In each pole of a household breaker, a coil spring pushes the moving contact. The spring is live, and the steel of the magnetic release lies just below it. A small seat has to carry the spring and keep it away from that steel.

Heights are from the floor of the seat's socket in the case.

- Socket: 4.2 mm bore, 0.7 mm deep.
- Steel below: its top is at -1.35 mm.
- Distance from spring to steel: more than the 4.7 mm between the open contacts.
- Spring: 4 mm outside, 2.9 mm inside, 12.5 mm free length, 2.9 N/mm. Its upper end is at 14.2 mm with the contacts open.
- Load: 12 N with the contacts closed.
- The spring must not slip sideways off the seat.
- Surroundings: warm, close to a switching arc, 230 V.
- Two per breaker, 1,000,000 a year.

The height does the insulating. The spring stands 3.6 mm above the socket floor, which puts it 3.6 + 1.35 = 4.95 mm from the steel, more than the 4.7 mm across the open contacts. Standing directly on the floor it would be only 1.35 mm away. The same height leaves 10.6 mm for the spring, so it is already squeezed 1.9 mm and pushes with 5.5 N when the contacts are open.

A peg tapering from 2.7 to 2.4 mm enters the 2.9 mm spring and centres it. The foot is 4.1 mm across and drops into the 4.2 mm socket with little play.

The seat is injection moulded in flame-retardant PBT with 30% glass, since it must insulate beside an arc. A core pin hollows it from below and leaves a wall of about 1 mm. That ring has 9.4 mm² at the foot, so 12 N gives 1.3 MPa.

CAD program (build123d, mm):

```python
"""Spring seat. Stands the live contact spring further from the magnet's steel than the contacts open"""

from build123d import *

SEAT_H = 3.6
SPRINGS = {"contact": (0.55, 4, 7.5, 12.5), "release": (0.25, 2.3, 16, 13.2), "rail": (0.5, 3.2, 11, 13.3),
           "reset": (0.35, 3.2, 8, 10.9), "armature": (0.4, 6.8, 4.5, 9.4)}


def shape(points):
    with BuildSketch(mode=Mode.PRIVATE) as sketch:
        with BuildLine():
            Polyline(points, close=True)
        make_face()
    return sketch.sketch


def spun(profile, axis=Axis.Z):
    """A round piece from its half section (radius, height)."""
    with BuildPart() as piece:
        with BuildSketch(Plane.XZ):
            add(shape(profile))
        revolve(axis=axis)
    return piece.part


r = SPRINGS["contact"][1] / 2

result = spun([(1.1, 0), (r + 0.05, 0), (r, SEAT_H), (1.35, SEAT_H), (1.2, SEAT_H + 1.2), (0, SEAT_H + 1.2), (0, SEAT_H - 1), (1, SEAT_H - 1)])
```
